At the end of a trimmer's pole, 40 V and 5 A pass through two plug-in contacts, which this part must hold and keep apart. The datum is the end face of the aluminium tube, 30 mm outside and 27.6 mm inside. A coupler surrounds the tube and runs 14 mm past its end, with a bore of at least 30.6 mm. Each contact is a flat strip, 0.8 mm thick and 5.2 mm wide, standing on edge 6 mm off the axis. It reaches 12.5 mm out and 46 mm in, and has a 2 mm hole 2 mm inside the end face. The mating tabs are 9.5 mm wide and push or pull on the contacts at every change of tool. Two 4 mm rivets cross the tube's underside, 13 and 28 mm in. Damp gets in. We need 100,000 a year.

Because it holds live contacts, I use a flame-retardant, glass-filled PBT, which also takes up little water. The contacts are moulded in. Plastic fills the 2 mm hole in each, so plugging can't drag them out, and there is no assembly step.

A 4 mm bulkhead grips the strips at the tube's end. In front, a round mouth 13 mm long protects the forks and stays inside the coupler. It is as wide as the tube, so it stops against the end face. Behind, a skirt 36 mm long and about 2 mm thick slides into the tube, with 0.15 mm all round at its front. It lines the metal tube round most of the strips' length and gives the two rivets something to hold.

A barrier 2 mm thick at its foot stands between the forks. The tabs' inner edges are 2.5 mm apart, so it fits between them.

The part in CadQuery (millimetres):

```python
"""Socket. Sits in the tube's end."""

from math import radians, tan
import cadquery as cq

WALL = 2.5
TUBE_X = 34
TUBE_L = 466
TUBE_D = 30
TUBE_T = 1.2
RIVET_X = [472, 487]
RIVET_HOLE = 4.1
SLIP = 0.3
MOUTH_L, SKIRT_L, SOCKET_WALL, BULKHEAD_T = 13, 36, 2, 4
CONTACT_Y, CONTACT_T, CONTACT_W, ANCHOR_D = 6, 0.8, 5.2, 2
SHANK_L, SOLDER_EYE_X, SOLDER_EYE_D = SKIRT_L + 10, -SKIRT_L - 7.5, 1.8  # the eyes stand clear of the skirt
FORK_L, FORK_SLOT, FORK_GAP = 12.5, 2.4, 0.95  # for a tab 9.5 x 1.2, IEC 61210


def make_contact(side):
    """A fork for a flat tab."""
    half = [(-SHANK_L, CONTACT_W / 2), (FORK_L, CONTACT_W / 2), (FORK_L, FORK_SLOT / 2 + 0.1), (FORK_L - 2, FORK_GAP / 2), (FORK_L - 4, FORK_SLOT / 2), (1, FORK_SLOT / 2)]
    points = [(x, -y) for x, y in half] + half[::-1]
    outline = cq.Sketch().polygon(points + points[:1]).vertices().fillet(0.5).reset()
    for x, d in ((SOLDER_EYE_X, SOLDER_EYE_D), (-BULKHEAD_T / 2, ANCHOR_D)):
        outline = outline.push([(x, 0)]).circle(d / 2, mode="s").reset()
    return (
        cq.Workplane("XZ", origin=(0, side * CONTACT_Y + CONTACT_T / 2, 0))
        .placeSketch(outline)
        .extrude(CONTACT_T)
    )


drilled = True

skirt, mouth, draft = (TUBE_D - SLIP) / 2 - TUBE_T, TUBE_D / 2, tan(radians(0.6))
part = (
    cq.Workplane("XY")
    .polyline([
        (0, 0), (0, mouth - WALL), (MOUTH_L, mouth - WALL + MOUTH_L * draft), (MOUTH_L, mouth - MOUTH_L * draft), (0, mouth), (0, skirt), (-SKIRT_L, skirt - SKIRT_L * draft),
        (-SKIRT_L, skirt - SOCKET_WALL), (-BULKHEAD_T, skirt - SOCKET_WALL - SKIRT_L * draft), (-BULKHEAD_T, 0),
    ])
    .close()
    .revolve(360, (0, 0, 0), (1, 0, 0))
)

# barrier between the poles
barrier = cq.Workplane("YZ").rect(SOCKET_WALL, TUBE_D - WALL).extrude(FORK_L, taper=1)
part = part.union(barrier)

for side in (-1, 1):
    part = part.cut(make_contact(side))

if drilled:
    rivets = (
        cq.Workplane("XY")
        .pushPoints([(x - TUBE_X - TUBE_L, 0) for x in RIVET_X])
        .circle(RIVET_HOLE / 2)
        .extrude(-TUBE_D)
    )
    part = part.cut(rivets)

result = part
```
